Inside a robot's wrist an idler passes the torch's twist from a spur wheel to a face gear, and any play in it shows at the welding wire, so its teeth must stay true. Along the idler's axis, measured from the twist axis, the wheel's teeth (32, module 1.5, 20°) lie from 34 to 42.5 mm, the face gear's (50 teeth) from 36.5 to 41.5 mm, and the walls of its slot stand at 32.7 and 45.3 mm; the idler sits on an adjustable pin, 38.93 mm from the wheel's axis. It runs in grease on a drawn-cup needle bearing of 8 × 12 × 12, at up to 180 rpm, with 800 N on a tooth at peak in both directions, and must turn 2.5 times as fast as the face gear; 200 a year.

The ratio asks for 20 teeth, so the tip is Ø33. The face gear touches only 5 mm of their width, and there the peak bending stress is about 800 / (5 × 1.5 × 0.32) = 333 MPa, reversing on every turn, as in any idler. That calls for hard steel, but a quench would move the teeth.

So the idler is made of wear steel sold at 450 HB. It is turned, its bore is ground, and its teeth are milled last, with no heat treatment after. They are thinned by only 0.03 mm, because the adjustable pin sets the mesh.

The teeth are 8.5 mm wide. They match the wheel and overlap the face gear on both sides. Short Ø20 hubs bring the length to 12 mm, which supports the whole needle bearing and leaves 0.3 mm to each wall of the slot. The bore is 11.985 mm, a light press for the thin cup, which takes its roundness from the gear.

The part in CadQuery (millimetres):

```python
"""Twist idler."""

import math
import cadquery as cq


def polar(radius, angle):
    return radius * math.cos(math.radians(angle)), radius * math.sin(math.radians(angle))


J6_MODULE = 1.5
J6_IDLER = 20
J6_THINNING = 0.03
TEETH_FROM = 34
TEETH_TO = 44
IDLER_HUB = 20
IDLER_BORE = 12 - 0.015
SPUR_TO = TEETH_FROM + 8.5  # as wide as the cutter reaches
IDLER_FROM, IDLER_TO = TEETH_FROM - 1, TEETH_TO + 1
CHAMFER = 0.3


def gear_teeth(body, module, teeth, start, end, thinning):
    """Cuts 20 degree involute gaps, leaving a tooth on +x."""
    pitch = module * teeth / 2
    base, root, tip = pitch * math.cos(math.radians(20)), pitch - 1.25 * module, pitch + module + 0.2
    unwound = lambda r: math.degrees(math.tan(a := math.acos(min(base / r, 1))) - a)
    half_gap = lambda r: 90 / teeth + math.degrees(thinning / 2 / pitch) + unwound(r) - unwound(pitch)
    radii = [base + (tip - base) * k / 4 for k in range(5)]
    right, left = ([polar(r, side * half_gap(r)) for r in radii] for side in (-1, 1))
    gap = (
        cq.Workplane("XY", origin=(0, 0, start))
        .moveTo(*polar(root, -half_gap(root)))
        .lineTo(*right[0])
        .spline(right[1:], includeCurrent=True)
        .lineTo(*left[-1])
        .spline(left[-2::-1], includeCurrent=True)
        .lineTo(*polar(root, half_gap(root)))
        .close()
        .extrude(end - start)
        .val()
    )
    gaps = (
        cq.Workplane("XY")
        .polarArray(0, 180 / teeth, 360, teeth)
        .eachpoint(lambda loc: gap.moved(loc))
    )
    return body.cut(gaps)


hub, bore, tip = IDLER_HUB / 2, IDLER_BORE / 2, J6_MODULE * (J6_IDLER + 2) / 2

blank = (
    cq.Workplane("XZ")
    .polyline([
        (hub - CHAMFER, IDLER_FROM),
        (hub, IDLER_FROM + CHAMFER),
        (hub, TEETH_FROM),
        (tip, TEETH_FROM),
        (tip, SPUR_TO),
        (hub, SPUR_TO),
        (hub, IDLER_TO - CHAMFER),
        (hub - CHAMFER, IDLER_TO),
        (bore + CHAMFER, IDLER_TO),
        (bore, IDLER_TO - CHAMFER),
        (bore, IDLER_FROM + CHAMFER),
        (bore + CHAMFER, IDLER_FROM),
    ])
    .close()
    .revolve(360, (0, 0, 0), (0, 1, 0))
)

result = gear_teeth(blank, J6_MODULE, J6_IDLER, TEETH_FROM, SPUR_TO, J6_THINNING)
```
